A pair of these carries a camera's roll drive behind and above its pan drive. y runs back from the piece's front end and z up from its lower axis.

- Below, two clamps of 25.1 mm bore grip it at y = 0 to 16 and 74 to 90. For balance it slides forward through them by up to 40 mm, and must stop at both ends.
- Above, a yoke with 25.3 mm bores holds it upright on y = 263, at z = 112.5 to 128.5 and 226.5 to 242.5.
- In the left one, leads of 3, 3, 2.4 and 1.4 mm enter from below, between the clamps, clear of a motor on the inner side. They leave rearward at z = 189. At both places a nylon bush for a 12 mm hole keeps them off the edge.
- A hard landing puts 115 N on each, down, at y = 20.
- 80 a year, used outdoors.

Sliding, carrying and housing the leads all suit a round tube: 25 x 1.5 mm in 6061, bent once through 90°. The 100 mm radius is four diameters, which a mandrel bender forms without flattening. The upright sees most: 115 N at 243 mm is 28 N m, and over 614 mm³ that is 46 MPa.

The lower port needs care. Over the 40 mm slide, only y = 56 to 74 stays free of both clamps. A 12 mm hole at y = 65 fits there, leaning 20° outward to miss the motor. A second one faces back at z = 189.

Two 3 mm cross holes, at y = 72.5 and 131.5, take pins that meet the rear clamp at either end of the slide. Left and right tubes get the same holes, so one drilling jig serves both. Only the right tube takes the pins, and through the yoke above they stop the pair; in the left one they would stand in the way of the leads.

The model, in CadQuery:

```python
"""Pan tube."""

import math

import cadquery as cq

SKIN_Z = 19
PIN_D = 3
TUBE_D = 25
BOX_SIZE = (14, 56, 26)
DECK_Z = SKIN_Z + BOX_SIZE[2]
DECK_T = 2
DAMPER_H = 12
ISOLATOR_Z, ISOLATOR_T = DECK_Z + DECK_T + DAMPER_H, 4
RECEIVER_Z = ISOLATOR_Z + ISOLATOR_T
RECEIVER_H = 11
SPIGOT_FLANGE = (46, 1.5)
DRUM_L = 28
FRONT_BEARING_Z = -DRUM_L
OUTPUT_Z = FRONT_BEARING_Z - 1
PAN_Z = RECEIVER_Z + RECEIVER_H + SPIGOT_FLANGE[1] - OUTPUT_Z
AXIS_Z = 340
ROLL_Y = 203
YOKE_T = 30
PAN_YOKE_L = 90
YOKE_BRIDGE = 16
PAN_SLIDE = 40  # the tubes slide forward by this much, to balance pan
ROLL_SHOULDER = 22
PAN_TUBE_WALL = 1.5
PAN_BEND_R = 100
PAN_TUBE_TOP = ROLL_SHOULDER + 1
PAN_TUBE_RUN = ROLL_Y + YOKE_T / 2 - PAN_BEND_R + PAN_YOKE_L / 2
PAN_TUBE_RISE = AXIS_Z + PAN_TUBE_TOP - PAN_Z - YOKE_T / 2 - PAN_BEND_R
TUBE_PORT = PAN_TUBE_TOP + 31.5  # from the tube's top down to the upper port, where the leads leave
TUBE_PORT_D, TUBE_INLET_Y, TUBE_INLET_LEAN = 12, 20, 20  # the leads enter the left tube from below, between the clamps and clear of the motor
SLIDE_PIN_Y = (PAN_YOKE_L / 2 - YOKE_BRIDGE - PIN_D / 2, PAN_YOKE_L / 2 + PAN_SLIDE + PIN_D / 2)
DOWN = cq.Vector(0, 0, -1)


def drilled(body, at, along, d, depth):
    """A round hole in the body."""
    return body.cut(cq.Workplane(obj=cq.Solid.makeCylinder(d / 2, depth, at, along)))


lean = math.radians(TUBE_INLET_LEAN)
INLET_WAY = cq.Vector(-math.sin(lean), 0, -math.cos(lean))
TUBE_PORTS = [
    (cq.Vector(0, PAN_YOKE_L / 2 + TUBE_INLET_Y, 0), INLET_WAY),
    (cq.Vector(0, PAN_TUBE_RUN + PAN_BEND_R, PAN_BEND_R + PAN_TUBE_RISE - TUBE_PORT), cq.Vector(0, 1, 0)),
]  # on the tube's axis, and the way out

path = (
    cq.Workplane("YZ")
    .hLine(PAN_TUBE_RUN)
    .tangentArcPoint((PAN_BEND_R, PAN_BEND_R))
    .vLine(PAN_TUBE_RISE)
)
tube = (
    cq.Workplane("XZ")
    .circle(TUBE_D / 2)
    .circle(TUBE_D / 2 - PAN_TUBE_WALL)
    .sweep(path)
)
for at, out in TUBE_PORTS:
    tube = drilled(tube, at, out, TUBE_PORT_D, TUBE_D)
for y in SLIDE_PIN_Y:
    tube = drilled(tube, cq.Vector(0, PAN_YOKE_L / 2 + y, TUBE_D), DOWN, PIN_D, 2 * TUBE_D)

result = tube
```
